Two LC fibre plugs slide side by side into an optical module, and just below them works a latch rocker that needs a light push downward, at least 0.1 N at rest. One piece is to give that push and also be the rear floor of both plug bays, at z = 1.8 mm above the module's underside. It drops into a pocket 11.5 wide, from x = -1.5 to 5.35 behind the cage stop, and rests on shelves at both sides of a 4.8 wide opening; their height will follow the piece. The bays are 4.79 wide at this floor and 6.25 apart, and the wall between them is relieved by 0.2 above the floor. The rocker touches at x = -0.1, z = 1.2, and rises 0.44 there at each release, up to z = 1.64. Yearly need: 200,000.

Between the floor at 1.8 and the rocker's highest point at 1.64 there is 0.16 mm, which rules out a coil and settles on flat strip: 301 stainless, 0.12 thick, from a progressive die.

The plate is 11.3 wide. A tongue 1.1 wide is slit free in its middle and bent down to the rocker. With its slits the window is 1.46 wide, no wider than the wall between the bays, so neither plug runs over an edge. The slits are 0.18, one and a half thicknesses, which a punch can stand.

The tongue is pressed 4 degrees further than it sits, which is 0.26 at the contact. With 4.7 mm of free length its rate is about 0.9 N/mm, so it pushes with roughly 0.2 N at rest. Fully lifted by 0.70 in all, the root sees at most about 1,100 MPa, which hard spring strip stands.

CAD program (OpenSCAD, mm):

```openscad
/*
Latch spring, drawn as it sits at rest in the module.

The tongue is drawn 7.4 degrees down, where it touches the rocker; the die must leave it at 11.4 degrees when free.
x = 0 is the cage stop; z = 0 is the plate's underside, 1.68 above the module's underside.
*/

$fn = 96;

SMALL_R = 0.2;
PLAY = 0.1;
FLOOR_END = -1.5;
CATCH_X = -4.5;
OPTICAL_X = CATCH_X + 9.9;
RIDGE_X = -0.1;
RIDGE_Z = 1.2;
PLATE_TOP = 1.8;
PLATE_T = 0.12;
PLATE_W = 11.3;
PLATE_FRONT = FLOOR_END + PLAY;
PLATE_END = OPTICAL_X - 1.5 * PLAY;
TONGUE_W = 1.1;
TONGUE_ROOT = 4.6;
TONGUE_BEND = 3.6;
TONGUE_TIP = -0.55;
SLIT = 0.18;
PLATE_Z = PLATE_TOP - PLATE_T;
WINDOW_FRONT = TONGUE_TIP - SLIT - PLAY / 2;
TONGUE_ANGLE = atan((PLATE_Z - RIDGE_Z) / (TONGUE_BEND - RIDGE_X));
ARCH_R = 0.8;
ARCH_STEPS = 4;
EPS = 0.01;

mid = PLATE_T / 2;
tip = [TONGUE_TIP, mid - (TONGUE_BEND - TONGUE_TIP) * tan(TONGUE_ANGLE)];
setback = (ARCH_R + mid) * tan(TONGUE_ANGLE / 2);  // from the bend's corner to the ends of its arc

module window() {
    translate([WINDOW_FRONT, -TONGUE_W / 2 - SLIT])
        square([TONGUE_ROOT - WINDOW_FRONT, TONGUE_W + 2 * SLIT]);
}

module plate() {
    linear_extrude(PLATE_T)
        difference() {
            offset(r = SMALL_R) offset(delta = -SMALL_R)
                translate([PLATE_FRONT, -PLATE_W / 2])
                    square([PLATE_END - PLATE_FRONT, PLATE_W]);
            window();
        }
}

// point of the bend at radius r, a degrees past its start
function arch(r, a) = [TONGUE_BEND + setback - r * sin(a), r * cos(a) - ARCH_R];

module tongue() {
    across = mid * [-sin(TONGUE_ANGLE), cos(TONGUE_ANGLE)];
    rotate([90, 0, 0])
        linear_extrude(TONGUE_W, center = true)
            polygon(concat(
                [[TONGUE_ROOT + EPS, PLATE_T]],
                [for (i = [0 : ARCH_STEPS]) arch(ARCH_R + PLATE_T, TONGUE_ANGLE * i / ARCH_STEPS)],
                [tip + across, tip - across],
                [for (i = [ARCH_STEPS : -1 : 0]) arch(ARCH_R, TONGUE_ANGLE * i / ARCH_STEPS)],
                [[TONGUE_ROOT + EPS, 0]]
            ));
}

union() {
    plate();
    tongue();
}
```
